The spoon of a pocket cutlery set, 200,000 a year, turns 180 degrees toward +x on a 2.9 mm pin in a 1.65 mm layer, and folds behind the handle with its hollow facing it. From the pivot's centre, y along the handle, its tang meets a 2.4 mm stop pin at (-2.5, 18.5) when closed, and a spring's end at y = -3.95, x = -6.2 to -7.7, when open; the spring's nose rests 4.8 mm from the pivot on the -x side and may be lifted 1.2 mm. The handle's outer face is 3.4 mm from the tang's mid-plane, with an opening for the neck from x = -2.5 outward between y = 24 and 34; the bowl may reach 14 mm from that plane, must hold 4 ml, and takes 20 N at its tip and a 120 N grip on its folded rim.

One 1.5 mm sheet of stainless 420 makes the whole spoon: it is blanked with trim stock, pressed, trimmed, hardened and polished. The tang stays flat up to y = 23.3, with 0.15 mm of side play.

Its round end has a 6 mm radius, which lifts the nose by the allowed 1.2 mm. A flat at x = -1.25 lands on the stop pin, and a shoulder 4 mm from the pivot meets the spring's end.

The neck is 6.2 mm wide and dives through the opening at about 30 degrees. With 20 N at the tip, 65 mm away, it sees 20 x 65 / 2.3 = 560 MPa, so it must be hardened.

The bowl is 38 mm wide and 6.5 mm deep inside, and holds about 4.6 ml. It has no undercut, so one press stroke can form it. The rim is trimmed level, 1.3 mm clear of the handle, and the underside reaches 12.7 mm.

The part in CadQuery (millimetres):

```python
"""Spoon."""

import math
import cadquery as cq

TOOL_T = 1.5
LAYER = 1.65  # between liners, kept by the pins' shoulders: 0.15 of side play for a tang and 0.05 for a spring
LINER_T = 0.5  # hard-rolled strip, backed by a scale or a tool
SCALE_T = 2
GLUE_T = 0.1  # bond line under the scales
SIDE = 9.5  # half the width at the pivot
TOP = 93.5
STOP_PIN = (-2.5, 18.5)
PIVOT_HOLE, PIN_HOLE = 3, 2.5
PIN_PLAY = 0.1  # every shank is this much under its hole, and so is a tail until it is peened
CAM_R, HEEL_R = 6, 0.8
FLAT = 4.2  # pivot to the tang's flats, which clear the nose
SHOULDER = 4  # pivot to the open stop
TRIM_PLAY = 0.05  # room at each stop for a trimmed tang; the nose takes it up
KICK_X = STOP_PIN[0] + (PIN_HOLE - PIN_PLAY) / 2 + TRIM_PLAY  # the closed stop
CORNER_R = 0.8
KICK = [(KICK_X, STOP_PIN[1] + 1.8, 1), (KICK_X, 7, 3)]
HEELS = [(-FLAT, 0.2, 3), (-8.5, -7, 0), (8, -7, 0), (8, -2.95, 0), (FLAT, -0.1, CORNER_R)]  # the round end is cut from this
TANG = [*KICK, (-FLAT, 4, 3), *HEELS, (FLAT, SHOULDER, CORNER_R), (SIDE, SHOULDER, CORNER_R)]
NECK = 3.1  # half width
CRANK_Y = 23.3  # the tang is flat up to here
TAPER_OUT, NECK_OUT = (SIDE, 9, 10), (NECK, 17, 20)  # from the tang's shoulder into the neck
NECK_IN = (-NECK, 22, 1.5)  # and from the neck back to the kick
SPOON_AXIS = cq.Location((5.1, 0, 0), (0, 0, 1), -2.5)
BOWL = [(NECK, 29), (4.6, 33), (9.6, 36.8), (14.9, 43.2), (19, 58), (16.8, 71.1), (12.4, 79.2), (6.4, 86.3), (0, 88.3)]
BOWL_DEPTH, BOWL_R, BOWL_GAP = 8, 29, 1.3  # depth, radius across, and room under the scale
BOWL_HEEL = 34.8  # the rim is level from here on
SPOON_SIDE = [(CRANK_Y, 0, 0), (25, 0, 6), (52.4, -16.1, 49), (94, -3.4, 0)]
FORM_HALF = 22  # half width of the pressed form
FORM_BLEND = 9  # length over which the flat neck takes its curve across
Z_BACK_SCALE = BOWL_DEPTH + BOWL_GAP
Z_BACK_LINER = Z_BACK_SCALE + SCALE_T + GLUE_T
Z_SPOON = Z_BACK_LINER + LINER_T
MID = LAYER / 2  # tools and springs are centred in their layer
RIM = BOWL_DEPTH - Z_SPOON - MID  # the bowl's rim, from the middle of its tang
RIM_TRIM = [(CRANK_Y, 2 * TOOL_T, 0), (BOWL_HEEL, RIM, 4), (TOP, RIM, 0), (TOP, 2 * TOOL_T, 0)]
PLAN_H = 40  # height of the plans' prisms


def rounded(line, corners, close=True):
    """A line through corners, each with its radius."""
    points = [cq.Vector(x, y) for x, y, _ in corners]
    for i, corner in enumerate(points):
        r = corners[i][2]
        start = corner
        if r:
            back = (points[i - 1] - corner).normalized()
            ahead = (points[(i + 1) % len(points)] - corner).normalized()
            half = back.getAngle(ahead) / 2
            start = corner + back * (r / math.tan(half))
            middle = corner + (back + ahead).normalized() * (r / math.sin(half) - r)
            end = corner + ahead * (r / math.tan(half))
        line = line.lineTo(start.x, start.y) if i else line.moveTo(start.x, start.y)
        if r:
            line = line.threePointArc(middle, end)
    return line.close() if close else line.wire()


def placed(location, corner):
    x, y, _ = (location * cq.Location((corner[0], corner[1], 0))).toTuple()[0]
    return x, y, corner[2]


def tool_plan(corners):
    """The tang that all three tools share, running on into corners."""
    beyond = (
        cq.Workplane()
        .box(2 * SIDE, SIDE, PLAN_H, centered=(True, False, False))
        .translate((0, -SIDE, 0))
        .cut(cq.Workplane().circle(CAM_R).extrude(PLAN_H))
    )
    return (
        rounded(cq.Workplane(), TANG + corners)
        .moveTo(0, 0)
        .circle(PIVOT_HOLE / 2)
        .extrude(PLAN_H)
        .cut(beyond)
        .edges("|Z")
        .filter(lambda e: e.Center().y < 0 and abs(math.hypot(e.Center().x, e.Center().y) - CAM_R) < 0.01)
        .fillet(HEEL_R)
    )


def pressed_form(side, cross_r, stations=36):
    """Sheet about x = 0: flat along the tang, then following side, and curved across to cross_r."""
    path = rounded(cq.Workplane("YZ"), side, close=False).val()
    t = TOOL_T / 2
    sections = [cq.Workplane("XZ", origin=(0, CRANK_Y, 0)).rect(2 * FORM_HALF, TOOL_T).val()]
    for k in range(1, stations + 1):
        share = (k / stations) ** 1.5
        blend = min(share * path.Length() / FORM_BLEND, 1)
        bow = math.asin(FORM_HALF / cross_r) * blend ** 2 * (3 - 2 * blend)
        (x0, z0), (x1, z1) = [
            (FORM_HALF - h * math.sin(bow), FORM_HALF * math.tan(bow / 2) + h * math.cos(bow)) for h in (-t, t)
        ]
        plane = cq.Plane(path.positionAt(share), xDir=(1, 0, 0), normal=path.tangentAt(share) * -1)
        sections.append(
            cq.Workplane(plane)
            .moveTo(-x0, z0)
            .threePointArc((0, -t), (x0, z0))
            .lineTo(x1, z1)
            .threePointArc((0, t), (-x1, z1))
            .close()
            .val()
        )
    flat = (
        cq.Workplane()
        .box(2 * FORM_HALF, CRANK_Y + 2 * CAM_R, TOOL_T, centered=(True, False, True))
        .translate((0, -2 * CAM_R, 0))
    )
    return cq.Workplane(obj=cq.Solid.makeLoft(sections)).union(flat)


def utensil_plan(axis, half):
    """The tang, tapering into a neck that runs along axis into the corners of half and their mirror image."""
    head = [NECK_OUT, *half, *[(-x, y, r) for x, y, r in half[::-1]], NECK_IN]
    return tool_plan([TAPER_OUT, *[placed(axis, corner) for corner in head]])


def spoon_plan():
    edge = cq.Edge.makeSpline(
        [cq.Vector(x, y) for x, y in BOWL], tangents=[cq.Vector(0, 1), cq.Vector(-1, 0)], scale=False
    )
    base = cq.Edge.makeLine(cq.Vector(-NECK, BOWL[0][1]), cq.Vector(*BOWL[0]))
    outline = cq.Wire.assembleEdges([edge, edge.mirror("YZ"), base])
    bowl = cq.Face.makeFromWires(outline).clean()  # both halves of the edge become one
    return utensil_plan(SPOON_AXIS, [(*BOWL[0], 0)]).union(
        cq.Workplane(obj=bowl.moved(SPOON_AXIS)).extrude(PLAN_H, combine=False)
    )


# the rim is trimmed level
rim_trim = rounded(cq.Workplane("YZ", origin=(-FORM_HALF, 0, 0)), RIM_TRIM).extrude(2 * FORM_HALF)

result = (
    cq.Workplane(obj=pressed_form(SPOON_SIDE, BOWL_R).val().moved(SPOON_AXIS))
    .intersect(spoon_plan().translate((0, 0, -PLAN_H / 2)))
    .cut(cq.Workplane(obj=rim_trim.val().moved(SPOON_AXIS)))
)
```
